- Closes the back of a handheld camera head and comes off for access to the boards.
- Datum: y rearward from the head's face, z up from the base plate it stands on, x from the middle.
- Head shell: side walls 108.8 apart inside, top wall's underside at z 104.9, inner top corners R6.5. The walls' rear edge runs through (y, z) = (47, 0), (52, 5), (52, 64) and (24.5, 106.5); the cover should follow it.
- Four M2 screws come in through the side walls, at y 48.5, z 14 and 47.
- A moving rod end, 13 across, has its centre at y 42.3, z 8.4, x 0 at the end of its stroke. Play and stretch in the linkage can carry it on to y 43.1, z 7.9. It rides on an arm 12 wide in x and 10 across, which turns about y 36, z -3. Neither must touch.
- Loads: handling only. Indoors, dry.
- 200 a year, with no money for a mould.

With no mould to be had and only handling loads, sintered PA12 suits this cover: the bent profile, screw blocks and ribs come out in one piece.

The wall is 1.8 mm thick on the flat and about 2 mm on the slopes, and its outside continues the line of the shell's walls. I leave 0.3 mm at each side and under the top wall, because sintered nylon scatters more than the milled shell. The bottom edge has the same gap and lies at z 0.3: at z 0, hard on the base plate, a cover that comes out long there would hold its inserts above the side screws. With the linkage's play and stretch added, the rod's end would run about 0.1 mm into a lower slope of full thickness. The slope's inner face is therefore set back 0.6 mm over the middle 16 mm, down to the bottom edge, which leaves a wall of 1.3 mm there. The rod's end then clears it by about 1.5 mm at the end of its stroke and by about 0.5 mm with play and stretch, so that slope can't grow thicker inward.

Threads cut in nylon would not last through repeated opening. Four blocks of 6 x 6.5 x 8 mm therefore take M2 inserts in 3 mm holes, facing the side screws. Two upright ribs, 1.6 mm thick and 56 mm long, stiffen the large flat face between the blocks.

CAD program (CadQuery, mm):

```python
"""Rear cover."""

import cadquery as cq


def both(*points):
    """Each point and its twin across x = 0."""
    return [(side * x, *rest) for x, *rest in points for side in (1, -1)]


PRINT_PLAY = 0.3
HALF_WIDTH, HEAD_HEIGHT, HEAD_DEPTH, TOP_DEPTH = 56, 106.5, 52, 24.5
REAR_KINK = 64
REAR_CHAMFER = 5
WALL = 1.6
INNER = HALF_WIDTH - WALL
REAR_SCREWS = [(48.5, 47), (48.5, 14)]
ROOM_RADIUS = 6.5
BASE_REAR = HEAD_DEPTH - REAR_CHAMFER


def across(points, half_width):
    """A side profile through (y, z), extruded to half_width on either side of x = 0."""
    return cq.Workplane("YZ", origin=(-half_width, 0, 0)).polyline(points).close().extrude(2 * half_width)


def edge_at(y, z):
    """The edge along x whose middle is at (y, z)."""
    return cq.selectors.NearestToPointSelector((0, y, z))


play, thick = PRINT_PLAY, 1.8
half_width = INNER - play

cover = (
    across([(0, 0), (BASE_REAR, 0), (HEAD_DEPTH, REAR_CHAMFER), (HEAD_DEPTH, REAR_KINK),
            (TOP_DEPTH, HEAD_HEIGHT), (0, HEAD_HEIGHT)], half_width)
    .edges(edge_at(HEAD_DEPTH, REAR_CHAMFER)).fillet(3)
    .edges(edge_at(HEAD_DEPTH, REAR_KINK)).fillet(5)
)
inside = (
    across([(0, 0), (BASE_REAR - 2.8, 0), (HEAD_DEPTH - thick, REAR_CHAMFER + 0.8),
            (HEAD_DEPTH - thick, REAR_KINK - 0.6), (TOP_DEPTH - 2.4, HEAD_HEIGHT), (0, HEAD_HEIGHT)], INNER)
    .edges(edge_at(HEAD_DEPTH - thick, REAR_KINK - 0.6)).fillet(3)
)
cover = cover.cut(inside)

# room for the rod's end and its arm, with the linkage's play and stretch
cover = cover.cut(
    across([(BASE_REAR - 5, 0), (BASE_REAR - 1.9, 0), (HEAD_DEPTH - thick, REAR_CHAMFER),
            (HEAD_DEPTH - thick, REAR_CHAMFER + 0.8)], 8)
)

# the bottom edge stays clear of the base plate
head_room = (
    cq.Workplane("XY", origin=(0, 0, play))
    .box(2 * half_width, HEAD_DEPTH, HEAD_HEIGHT - WALL - 2 * play, centered=(True, False, False))
    .edges("|Y and >Z").fillet(ROOM_RADIUS - play)
)
cover = cover.intersect(head_room)

screw_blocks = (
    cq.Workplane("XY")
    .pushPoints(both(*((half_width - 3, y - 0.5, z) for y, z in REAR_SCREWS)))
    .box(6, 6.5, 8)
)
ribs = cq.Workplane("XY").pushPoints(both((18, HEAD_DEPTH - thick - 1, 35))).box(1.6, 3, 56)
cover = cover.union(screw_blocks).union(ribs)

for side in (1, -1):
    inserts = (
        cq.Workplane("YZ", origin=(side * half_width, 0, 0))
        .pushPoints(REAR_SCREWS)
        .circle(3 / 2)
        .extrude(-side * 6)
    )
    cover = cover.cut(inserts)

result = cover
```
